This part ends a drone's arm. It holds the motor on top and houses the speed controller. Datum: where the motor's axis crosses the arm tube's; x points outboard.

- Tube: 30 mm outside, ends at x = -60, with a hole on top at x = -87 for an M3 retaining screw. It must come off with hand tools. The controller's supply and signal leads, 7 and 2.5 mm thick, come out of the tube's end.
- Motor: seats 18 mm above the tube axis, with four M4 threads on a 35 mm circle at 45°. A 12 mm washer and screw head turn on its axis, down to 3 mm below the seat. Its leads pass a grommet for an 11 mm hole at x = 21.
- Below: a lid, 97 x 54 mm, from x = -58 to 39 and 18 mm under the axis. Its M3 screws are at x = -53.5 and 34.5, y = ±22.5.
- On the lid: the controller, 60 x 34 mm with corners rounded to 3 mm, x = -52 to 8, 29 mm high with its sockets.
- Loads: 95 N lift, 3 Nm torque.
- Outdoors, wet. 1,200 a year.

A box open at the bottom and a split tube socket, milled as one piece, take lift and torque to the arm without a joint between them. 6061-T6 is light, machines well and takes anodising.

The box is 97 x 54 x 36 mm with 2.5 mm walls and a 3 mm roof, less a 1 mm recess in the end wall and seven 1.5 mm grooves in the roof. Inside, 92 x 49 x 33 mm holds the controller with 4 mm above its sockets. The cavity's corners are cut across, which leaves metal for the lid's M3 threads. Their 6.5 mm radii let a 12 mm end mill reach full depth. The rear ones clear the controller's rounded corners by only 0.5 mm, so it must sit true on the lid.

The socket grips 44 mm of tube. It is slit on both sides and closed by four M3 pinch screws, each in its own lug, and a retaining screw at x = -87 backs them up. Lift puts only 95 N x 0.104 m = 10 Nm on the socket's mouth.

In the roof, a 14 mm hole clears the turning washer by 1 mm all round. An 11 mm hole takes the leads' grommet.

The part in FreeCAD (millimetres):

```python
"""Motor mount."""

import math
import FreeCAD as App
import Part
from FreeCAD import Vector

TUBE_D = 30
FIT = 0.1
PASSAGE_D = 25
SOCKET_WALL, SOCKET_FLAT, RIB_OUT, RIB_H, RIB_ROUND, RIB_BLEND = 3.3, 0.3, 10, 14, 2, 6.5
PINCH_OUT = 6
PINCH_SEAT = 5
SLIT_W = 1.5
SLIT_SAW = 50
SLIT_IN = 3
RELIEF_ROUND = 4.5
PIVOT_Y = 25
KNUCKLE_R = 7
KNUCKLE_GAP = 0.3
MOUNT_MOUTH, MOUNT_BACK, MOUNT_FRONT, MOUNT_W, MOUNT_H, MOUNT_ROUND = -104, -58, 39, 54, 36, 5
MOUNT_BORE, MOUNT_WALL, MOUNT_ROOF, MOUNT_CORNER, MOUNT_BLEND = 44, 2.5, 3, 12, 6.5
MOUNT_PINCHES, MOUNT_SLIT, MOUNT_LUG, END_PANEL, END_PANEL_DEPTH = (7, 27), 20, 10, (36, 20, 5), 1
GROOVE, GROOVE_X, GROOVE_PITCH, GROOVES, GROOVE_DEPTH = (22, 3), -43, 6, 7, 1.5
LID_EDGE = 4.5
BASE_PCD = 35
WIRE_X = 21
WIRE_D = 11
PITCH = {3: 0.5, 4: 0.7, 5: 0.8, 6: 1}
CLEAR = {3: 3.4, 4: 4.5, 5: 5.5, 6: 6.6}
X, Z = Vector(1, 0, 0), Vector(0, 0, 1)


def edges_along(solid, axis):
    return [e for e in solid.Edges if abs(e.tangentAt(e.FirstParameter).dot(axis)) > 0.99]


def hole(x, y, top, d, depth):
    """A plain hole, down from its top."""
    return Part.makeCylinder(d / 2, depth, Vector(x, y, top - depth))


def tapped_blind(x, y, z, size, depth):
    """A blind tapped hole, up from z, with its core hole and drill point."""
    core, drill_depth = (size - PITCH[size]) / 2, depth + 4 * PITCH[size]
    thread = Part.makeCylinder(size / 2, depth, Vector(x, y, z))
    drilled = Part.makeCylinder(core, drill_depth, Vector(x, y, z))
    point = Part.makeCone(core, 0, core * math.tan(math.radians(31)), Vector(x, y, z + drill_depth))
    return thread.multiFuse([drilled, point]).removeSplitter()


def polar(radius, angle):
    a = math.radians(angle)
    return radius * math.cos(a), radius * math.sin(a)


def tube_socket(tube, x0, x1):
    """A tube socket along x: a sleeve with flats for the retaining screws, and pinch ribs."""
    outside, reach, length = tube / 2 + SOCKET_WALL, tube / 2 + RIB_OUT, x1 - x0
    flat = outside - SOCKET_FLAT
    sleeve = Part.makeCylinder(outside, length, Vector(x0, 0, 0), X)
    sleeve = sleeve.common(Part.makeBox(length, 4 * outside, 2 * flat, Vector(x0, -2 * outside, -flat)))
    ribs = Part.makeBox(length, 2 * reach, RIB_H, Vector(x0, -reach, -RIB_H / 2))
    socket = sleeve.fuse(ribs).removeSplitter()

    def rib_edges(solid):
        return [e for e in solid.Edges if abs(abs(e.CenterOfMass.z) - RIB_H / 2) < 0.01]

    socket = socket.makeFillet(RIB_ROUND, [e for e in rib_edges(socket)
                                           if abs(abs(e.CenterOfMass.y) - reach) < 0.01])
    return socket.makeFillet(RIB_BLEND, [e for e in rib_edges(socket)
                                         if abs(math.hypot(e.CenterOfMass.y, e.CenterOfMass.z) - outside) < 0.01])


def pinch_holes(tube, x, side=1):
    """Spot face, clearance hole and thread of an M3 screw across the slit."""
    y, top = side * (tube / 2 + PINCH_OUT), tube / 2 + SOCKET_WALL
    return [hole(x, y, top, 6, top - PINCH_SEAT),
            hole(x, y, PINCH_SEAT, CLEAR[3], PINCH_SEAT - SLIT_W / 2),
            hole(x, y, -SLIT_W / 2, 3, RIB_H / 2 + 1)]


def retaining_hole(tube, x):
    return hole(x, 0, tube / 2 + SOCKET_WALL - SOCKET_FLAT, 3, SOCKET_WALL)


def slit_centre(tube):
    return tube / 2 - SLIT_IN + SLIT_SAW / 2


def slot(x0, x1, y, z, width, height):
    """A slot along x, up from z, whose end centres are at x0 and x1."""
    r = width / 2
    a, b = Vector(x0, y - r, z), Vector(x1, y - r, z)
    c, d = Vector(x1, y + r, z), Vector(x0, y + r, z)
    outline = Part.Wire([Part.LineSegment(a, b).toShape(),
                         Part.Arc(b, Vector(x1 + r, y, z), c).toShape(),
                         Part.LineSegment(c, d).toShape(),
                         Part.Arc(d, Vector(x0 - r, y, z), a).toShape()])
    return Part.Face(outline).extrude(Vector(0, 0, height))


def saw_slit(tube, x0, x1, side=1):
    """The cut of the slitting saw, whose centre goes from x0 to x1."""
    return slot(x0, x1, side * slit_centre(tube), -SLIT_W / 2, SLIT_SAW, SLIT_W)


def tube_bore(tube, mouth, floor):
    """The seat of a tube along x, with a lead-in."""
    r = (tube + FIT) / 2
    seat = Part.makeCylinder(r, floor - mouth)
    lead_in = Part.makeCone(r + 0.5, r, 0.5)
    # z turns to x, and the seams turn to y, where the slit is
    place = App.Placement(Vector(mouth, 0, 0), App.Rotation(Vector(1, 1, 1), 120))
    seat.Placement = place
    lead_in.Placement = place
    return [seat, lead_in]


def passage(x0, x1):
    return Part.makeCylinder(PASSAGE_D / 2, x1 - x0, Vector(x0, 0, 0), X)


PLATE_THREAD = 8.5
MOUNT_FLOOR, MOUNT_SCREW_X = MOUNT_MOUTH + MOUNT_BORE, MOUNT_MOUTH + sum(MOUNT_PINCHES) / 2
NOTCH_Y = PIVOT_Y - KNUCKLE_R - KNUCKLE_GAP


def mount_body():
    body = Part.makeBox(MOUNT_FRONT - MOUNT_BACK, MOUNT_W, MOUNT_H, Vector(MOUNT_BACK, -MOUNT_W / 2, -MOUNT_H / 2))
    return body.makeFillet(MOUNT_ROUND, [e for e in edges_along(body, Z) if e.CenterOfMass.x > MOUNT_FRONT - 0.01])


def mount_cavity():
    cavity = Part.makeBox(MOUNT_FRONT - MOUNT_BACK - 2 * MOUNT_WALL, MOUNT_W - 2 * MOUNT_WALL, MOUNT_H - MOUNT_ROOF,
                          Vector(MOUNT_BACK + MOUNT_WALL, -MOUNT_W / 2 + MOUNT_WALL, -MOUNT_H / 2))
    cavity = cavity.makeChamfer(MOUNT_CORNER, edges_along(cavity, Z))
    return cavity.makeFillet(MOUNT_BLEND, edges_along(cavity, Z))


def lug_reliefs():
    """Part the pinch ribs into a lug for each screw."""
    reliefs = []
    for x, side in PINCH_POINTS:
        y = side * (NOTCH_Y + MOUNT_LUG)
        relief = Part.makeBox(MOUNT_LUG, 2 * MOUNT_LUG, MOUNT_H,
                              Vector(x + MOUNT_LUG / 2, y - MOUNT_LUG, -MOUNT_H / 2))
        reliefs.append(relief.makeFillet(RELIEF_ROUND, edges_along(relief, Z)))
    return reliefs


def end_panel():
    width, height, corner = END_PANEL
    panel = Part.makeBox(END_PANEL_DEPTH, width, height,
                         Vector(MOUNT_FRONT - END_PANEL_DEPTH, -width / 2, -height / 2))
    return panel.makeFillet(corner, edges_along(panel, X))


def grooves():
    length, width = GROOVE
    reach = (length - width) / 2
    return [slot(GROOVE_X - reach, GROOVE_X + reach, y, MOUNT_H / 2 - GROOVE_DEPTH, width, GROOVE_DEPTH)
            for y in GROOVE_ROWS]


GROOVE_ROWS = [(k - (GROOVES - 1) / 2) * GROOVE_PITCH for k in range(GROOVES)]
MOTOR_POINTS = [polar(BASE_PCD / 2, 45 + 90 * k) for k in range(4)]
LID_POINTS = [(x, s * (MOUNT_W / 2 - LID_EDGE)) for x in (MOUNT_BACK + LID_EDGE, MOUNT_FRONT - LID_EDGE) for s in (-1, 1)]
PINCH_POINTS = [(MOUNT_MOUTH + x, side) for x in MOUNT_PINCHES for side in (-1, 1)]
MOUNT_HOLES = ([h for x, side in PINCH_POINTS for h in pinch_holes(TUBE_D, x, side)] + [retaining_hole(TUBE_D, MOUNT_SCREW_X)]
               + [hole(x, y, MOUNT_H / 2, CLEAR[4], MOUNT_ROOF) for x, y in MOTOR_POINTS]
               + [hole(0, 0, MOUNT_H / 2, 14, MOUNT_ROOF), hole(WIRE_X, 0, MOUNT_H / 2, WIRE_D, MOUNT_ROOF)]
               + [tapped_blind(x, y, -MOUNT_H / 2, 3, PLATE_THREAD) for x, y in LID_POINTS])

mount = mount_body().fuse(tube_socket(TUBE_D, MOUNT_MOUTH, MOUNT_BACK)).removeSplitter()
mount = mount.cut(lug_reliefs())
mount = mount.cut(end_panel())
mount = mount.cut(mount_cavity())
mount = mount.cut(grooves())
for tool in tube_bore(TUBE_D, MOUNT_MOUTH, MOUNT_FLOOR):
    mount = mount.cut(tool)
mount = mount.cut(passage(MOUNT_FLOOR, MOUNT_BACK + 2 * MOUNT_WALL))
for side in (-1, 1):
    mount = mount.cut(saw_slit(TUBE_D, MOUNT_MOUTH, MOUNT_MOUTH + MOUNT_SLIT, side))
mount = mount.cut(MOUNT_HOLES)

result = mount.removeSplitter()
Part.show(result)
```
